Inside a robot's aluminium lower arm, a hub covers the joint between the arm's 20 mm side plate and its gearbox and supports the end of a cross bar that pushes sideways with up to 2.2 kN. With the plate's inner face and the drive axis as datum, the plate has a 40 mm bore on the axis, and nine M10 screws pass through hub and plate on a 134 mm circle, in groups centred on 0°, 120° and 240° with 16° between screws. A 12 mm diamond pin, which sets the plate's angle on the gearbox, lies in a through hole in the plate at radius 47 and 0°, and ends 8 mm below the face. The 25 mm bar lies on the axis and ends 6 mm off the face; grease ways for two M6 fittings come through at radius 38, at −98° and −73°, and an M8 grease plug at radius 58 and 60° must stay within reach. Forty hubs a year are wanted.

Nine screw heads would press straight on aluminium, so the hub is a C45 steel flange, 10 mm thick, that spreads their load. It is milled from block on both sides, and a 3 mm pilot centres it in the plate's bore.

The outline follows the screws: three lobes of 80 mm radius with hollows between them that come in to 50 mm. The grease plug sits in one hollow and stays reachable. The two M6 fittings screw into the flange itself. A 10.5 mm hole over the diamond pin leaves it in sight, and is too small to let it out.

A 55 mm boss with a 32 mm nose stands 34 mm high on the axis. The bar enters it by 34 − 6 = 28 mm, so 2.2 kN gives only 2,200 / (28 × 25) = 3 MPa. The bore stops 2 mm below the bar's end, so the bar never bottoms. An M6 set screw through the boss, in line with a hollow, holds the bar.

CAD program (FreeCAD, mm):

```python
"""Output hub."""

import math
import FreeCAD as App
import Part
from FreeCAD import Vector

PILOT_PLAY = 0.05
LEAD = 0.5  # lead-in chamfer
CLEAR = {4: 4.5, 5: 5.5, 6: 6.6, 8: 9, 10: 11, 12: 13.5}
OUTPUT_PCD = 134
OUTPUT_SPREAD = 16
CLOCK_R = 47
HUB_R, HUB_T, HUB_BOSS_D, HUB_L, HUB_PILOT_D, HUB_PILOT_L, HUB_BORE_L = 80, 10, 55, 24, 40, 3, 20
HUB_NOSE_D, HUB_NOSE_L = 32, 10
NIPPLE_R = 38
NIPPLE_ANGLES = (-98, -73)
HUB_HOLE = 10.5
SET_SCREW_Z = 17
BAR_D = 25


def polar(r, angle, centre=(0, 0)):
    return (centre[0] + r * math.cos(math.radians(angle)), centre[1] + r * math.sin(math.radians(angle)))


def belt(*wheels):
    """The face inside a belt laid anticlockwise round wheels (x, y, r): r is negative in a hollow, and 0 at a sharp corner."""
    runs = []
    for (x0, y0, r0), (x1, y1, r1) in zip(wheels, wheels[1:] + wheels[:1]):
        heading = math.atan2(y1 - y0, x1 - x0) - math.asin(round((r1 - r0) / math.hypot(x1 - x0, y1 - y0), 12))
        out = Vector(math.sin(heading), -math.cos(heading), 0)
        centre = Vector(x1, y1, 0)
        runs.append((Vector(x0, y0, 0) + out * r0, centre + out * r1, out, centre, r1))
    edges = []
    for (start, end, out, centre, r), following in zip(runs, runs[1:] + runs[:1]):
        if (end - start).Length > 1e-4:
            edges.append(Part.LineSegment(start, end).toShape())
        if r:
            middle = centre + (out + following[2]).normalize() * r
            edges.append(Part.Arc(end, middle, following[0]).toShape())
    return Part.Face(Part.Wire(edges))


def hole(points, z, d, depth):
    """A cutter for a hole down from height z at each point."""
    return [Part.makeCylinder(d / 2, depth, Vector(x, y, z - depth)) for x, y in points]


def carrier_screws(first=0):
    return [polar(OUTPUT_PCD / 2, first + group + step) for group in (0, 120, 240) for step in (-OUTPUT_SPREAD, 0, OUTPUT_SPREAD)]


NIPPLES = [polar(NIPPLE_R, angle) for angle in NIPPLE_ANGLES]
SET_SCREW = Vector(*polar(1, 60), 0)  # between two lobes

lobes = [wheel for a in (0, 120, 240) for wheel in ((*polar(HUB_R - 14, a - OUTPUT_SPREAD - 2), 14), (0, 0, HUB_R), (*polar(HUB_R - 14, a + OUTPUT_SPREAD + 2), 14), (*polar(84, a + 60), -34))]
hub = belt(*lobes).extrude(Vector(0, 0, HUB_T))
hub = hub.fuse(Part.makeCylinder(HUB_BOSS_D / 2, HUB_L))
hub = hub.fuse(Part.makeCylinder(HUB_NOSE_D / 2, HUB_L + HUB_NOSE_L))
hub = hub.fuse(Part.makeCylinder((HUB_PILOT_D - PILOT_PLAY) / 2, HUB_PILOT_L, Vector(0, 0, -HUB_PILOT_L)))
hub = hub.removeSplitter()

top = HUB_L + HUB_NOSE_L
hub = hub.cut(hole([(0, 0)], top, BAR_D, HUB_BORE_L + HUB_NOSE_L))
hub = hub.cut(Part.makeCone(BAR_D / 2, BAR_D / 2 + LEAD, LEAD, Vector(0, 0, top - LEAD)))
hub = hub.cut(hole(carrier_screws(), HUB_T, CLEAR[10], HUB_T))
hub = hub.cut(hole(NIPPLES, HUB_T, 6, HUB_T))
hub = hub.cut(hole([(CLOCK_R, 0)], HUB_T, HUB_HOLE, HUB_T))  # over the diamond pin
hub = hub.cut(Part.makeCylinder(6 / 2, HUB_BOSS_D / 2, SET_SCREW * 10 + Vector(0, 0, SET_SCREW_Z), SET_SCREW))

result = hub.removeSplitter()
Part.show(result)
```
